- Foot flange that carries a camera mast on the rear wall of a robot's hull.
- Datum: the mast tube's axis and its lower end; left and up positive. The tube is 63.5 mm square, its near face 57 mm from this part.
- Hull: four M8 threads, 7 and 63 mm to the left, 20 and 98 mm up.
- Welded to it, from the tube: an upright web 20 to 26 mm left, 6 to 120 mm up, and a level collar 120 to 126 mm up, from 14 mm right to 74 mm left.
- Room on the wall: 15 mm to the right, 92 mm to the left, up to 130 mm.
- The mast weighs about 9 kg with its camera. Allow three times that in any level direction, 0.5 m up: 130 N m.
- Outdoors. 30 a year.

The mast has to come off with four screws, so it ends in a flat flange. 130 N m fore and aft on screws 78 mm apart pulls 130 / (2 × 0.078) = 0.8 kN on each, which is little for M8. The plate's stiffness between screws and web matters more, and I take 9.53 mm.

It is 92 × 130 mm, laser-cut from 5052 like the web and collar that are welded to it, with corners rounded to 4 mm. The top edge runs 4 mm past the collar and gives that weld a ledge. To the left it goes 15 mm beyond the outer screws, and stays 14 mm clear of the next fitting on the wall.

The holes are 9 mm, plain. The right-hand pair lies straight in front of the tube, but in a gap of 57 mm a short screw and a bent key still go in. There are no bends and no threads.

CAD program (CadQuery, mm):

```python
"""Mast plate, drawn where it stands on the robot: x is forward, y to the left, z up. The brief's datum, the mast tube's axis at its lower end, lies at (-660, -193, 270)."""

import cadquery as cq

T10 = 9.53
CLEARANCE = {3: 3.4, 4: 4.5, 5: 5.5, 6: 6.6, 8: 9, 10: 11, 12: 13}

HULL_REAR = -562
DECK_Z = 400
MAST_AT = (-660, -193)
MAST_Z = (270, 1012)
MAST_SCREWS = [(y, z) for y in (-186, -130) for z in (290, 368)]

plate = (
    cq.Workplane("YZ", origin=(HULL_REAR - T10, 0, 0))
    .moveTo(MAST_AT[1] + (78 - 14) / 2, (MAST_Z[0] + DECK_Z) / 2)
    .rect(78 + 14, DECK_Z - MAST_Z[0])
    .extrude(T10)
    .edges("|X")
    .fillet(4)
)
plate = plate.cut(
    cq.Workplane("YZ", origin=(HULL_REAR - T10, 0, 0))
    .pushPoints(MAST_SCREWS)
    .circle(CLEARANCE[8] / 2)
    .extrude(T10)
)

result = plate
```
